- Carries the rubber blade that wipes the window of an inspection camera.
- Datum: the wiper shaft's axis and the camera's front face.
- Shaft: 4 mm, with a flat 1.5 mm from its axis, ending 8 mm in front of the face.
- Wiper motor's screws: two M2 heads, 5.5 mm to either side of the shaft's axis, standing 2 mm off the face. The arm sweeps over them.
- Window: 44 mm clear opening, flush with the face, its centre 33.9 mm from the shaft.
- Blade: 48 mm long, glued on; its lip bends slightly on the glass.
- Motion: 100° at 160°/s. Torque 0.2 N m, peak 0.4 N m.
- At rest the arm must report its place to a magnetic switch behind the face, 40 mm from the shaft, by a magnet 4 mm across and 2 mm thick.
- Dust, sometimes damp; it mustn't glint into the lens.
- 120 a year.

The far edge of the window is 33.9 + 22 = 55.9 mm from the shaft, so the arm is 62 mm long and carries the blade past it.

It is a bar 7 mm wide and 5 mm thick, with a 10 mm boss round the shaft. The thickness gives the blade a 5 mm high side to be glued to, and fits between the shaft's end and a running gap of 2.5 mm over the face, which clears the motor's screw heads by 0.5 mm. At 0.4 N m the bar sees about 10 MPa.

A set screw, M2.5, comes in through the end of the boss and bears on the shaft's flat. It has 3 mm of thread, and the arm comes off for a new blade with one key.

The magnet sits in a pocket in the underside, 4.1 mm wide and 2 mm deep, flush and as near the switch as it can be.

At 120 a year it is milled from 6061, reamed for the shaft, and finished black against glare.

The part in CadQuery (millimetres):

```python
"""Wiper arm. z is the shaft's axis; z = 0 is the arm's underside, 2.5 in front of the camera's face."""

from math import sqrt
import cadquery as cq

WIPER_L = 62
WIPER_W = 7
WIPER_T = 5
PARK_AT = 40
PARK_MAGNET = (4, 2)

HUB_R = 5
NECK_R = 3.5  # fillet between the hub and the arm
TIP_R = 2

# where the neck's fillets leave the arm's sides and meet the hub
side = WIPER_W / 2
neck_y = sqrt((HUB_R + NECK_R) ** 2 - (side + NECK_R) ** 2)
hub_x = (side + NECK_R) * HUB_R / (HUB_R + NECK_R)
hub_y = neck_y * HUB_R / (HUB_R + NECK_R)

arm = (
    cq.Workplane("XY")
    .moveTo(hub_x, hub_y)
    .threePointArc((0, -HUB_R), (-hub_x, hub_y))
    .tangentArcPoint((-side, neck_y), relative=False)
    .lineTo(-side, WIPER_L - TIP_R)
    .tangentArcPoint((-side + TIP_R, WIPER_L), relative=False)
    .lineTo(side - TIP_R, WIPER_L)
    .tangentArcPoint((side, WIPER_L - TIP_R), relative=False)
    .lineTo(side, neck_y)
    .tangentArcPoint((hub_x, hub_y), relative=False)
    .close()
    .extrude(WIPER_T)
    .faces(">Z")
    .workplane(origin=(0, 0, 0))
    .hole(2 * 2.01)
)

# set screw, on the shaft's flat
set_screw = cq.Workplane("XZ", origin=(0, -5, WIPER_T / 2)).circle(2.5 / 2).extrude(-5)
# for the magnet
magnet = cq.Workplane("XY", origin=(0, PARK_AT, 0)).circle((PARK_MAGNET[0] + 0.1) / 2).extrude(PARK_MAGNET[1])

result = arm.cut(set_screw).cut(magnet)
```
